Beside one column of a wall printer's mast, a belt runs between a pulley 90 mm over its flanges and one of 33 mm, 132 mm behind it, both with their axes 50 mm above the deck, and this part keeps fingers out on the column's side, above and at the rear. Measured sideways from the column's inner face, the shafts end 10 mm away and fixed plates 94 mm high already close the far side at 33 mm and the front, where the plate stands 51 mm ahead of the large pulley's axis and ends 4.4 mm away; behind that axis, the motor's bracket can reach 171 mm when the belt is tensioned, the column's gusset on the deck ends at 100 mm, and two M5 threads in the deck lie at 115 and 160 mm, 11 mm beyond the plane of the column's face. The print carriage can come down to 101 mm above the deck, and a tie between the mast's columns crosses over the belt with its underside at 100 mm; the guard must come off without dismantling the mast, and 300 a year are required.

The guard has to fit the 10 mm between shaft ends and column. Sheet steel of 2 mm does so, with 6 mm to the shafts, 2 mm to the column and 0.4 mm to the edge of the front plate. It is S235, laser cut, bent and blackened.

The roof's top is at 99 mm, 1 mm under the tie and 2 mm under the carriage's lowest point, and its underside clears the large pulley by 2 mm. It reaches over the fixed plates and so covers the belt from above. The rear wall's inside stands 174 mm behind the large pulley's axis, 3 mm beyond the bracket's last position.

The front end is open, so the guard slides off to the rear past the column once two M5 screws are out. Their foot turns outward and starts 105 mm behind the axis, 5 mm clear of the column's gusset. Along the rest of the wall a 4 mm gap remains over the deck, too narrow for a finger. Under the rear wall it is 6 mm, which lets in a fingertip at most, and the small pulley is over 20 mm away.

The part in FreeCAD (millimetres):

```python
"""Belt guard. Column-side wall, roof and rear of the belt stage; it slides off toward +x, the rear.

The large pulley's axis is at x = 100, y = 0 is the wall's outside, 2 short of the column's face, and z = 0 the deck."""

import math
import FreeCAD as App
import Part
from FreeCAD import Vector

X, Z = Vector(1, 0, 0), Vector(0, 0, 1)
CLEAR = {3: 3.4, 4: 4.5, 5: 5.5, 6: 6.6, 8: 9}
B6001 = (12, 17.1, 17.7, 28, 8)
BRACKET_T = 2
COLLAR_L = 6
PEDESTAL_Y = 411
PEDESTAL_LIP = 2
END_FLOAT = 0.1
PEDESTAL_T = PEDESTAL_LIP + 2 * B6001[4] + COLLAR_L + END_FLOAT
GUARD_X = (49, 276)
GUARD_Y = 468
GUARD_H = 99
GUARD_FOOT_X = 205
GUARD_FOOT = 24


def bent(path, t):
    """The section of a sheet whose outside follows path, square at its middle point, with an inner radius of t."""
    start, corner, end = [Vector(*p) for p in path]
    u = (start - corner).normalize()
    v = (end - corner).normalize()
    center = corner + (u + v) * (2 * t)
    middle = (u + v) * (-1 / math.sqrt(2))
    outer = [corner + u * (2 * t), center + middle * (2 * t), corner + v * (2 * t)]
    inner = [center - u * t, center + middle * t, center - v * t]
    edges = [
        Part.LineSegment(start, outer[0]),
        Part.Arc(*outer),
        Part.LineSegment(outer[2], end),
        Part.LineSegment(end, end + u * t),
        Part.LineSegment(end + u * t, inner[0]),
        Part.Arc(*inner),
        Part.LineSegment(inner[2], start + v * t),
        Part.LineSegment(start + v * t, start),
    ]
    return Part.Face(Part.Wire([e.toShape() for e in edges]))


GUARD_SCREWS = [(x, GUARD_Y + GUARD_FOOT / 2 + 1) for x in (GUARD_FOOT_X + 10, GUARD_X[1] - 16)]

t, (front, rear), near = BRACKET_T, GUARD_X, PEDESTAL_Y + PEDESTAL_T - GUARD_Y

wall = Part.makeBox(rear - 2 * t - front, t, GUARD_H - 4 * t, Vector(front, -t, 2 * t))
roof = bent([(front, 0, GUARD_H - 3 * t), (front, 0, GUARD_H), (front, near, GUARD_H)], t)
roof = roof.extrude(X * (rear - 3 * t - front))
back = bent([(rear, near, 3 * t), (rear, 0, 3 * t), (rear - 3 * t, 0, 3 * t)], t)
back = back.extrude(Z * (GUARD_H - 6 * t))
foot = bent([(GUARD_FOOT_X, -t, 3 * t), (GUARD_FOOT_X, -t, 0), (GUARD_FOOT_X, GUARD_FOOT, 0)], t)
foot = foot.extrude(X * (rear - 3 * t - GUARD_FOOT_X))
guard = wall.multiFuse([roof, back, foot]).removeSplitter()

for x, y in GUARD_SCREWS:
    guard = guard.cut(Part.makeCylinder(CLEAR[5] / 2, t, Vector(x, y - GUARD_Y, 0)))

result = guard
Part.show(result)
```
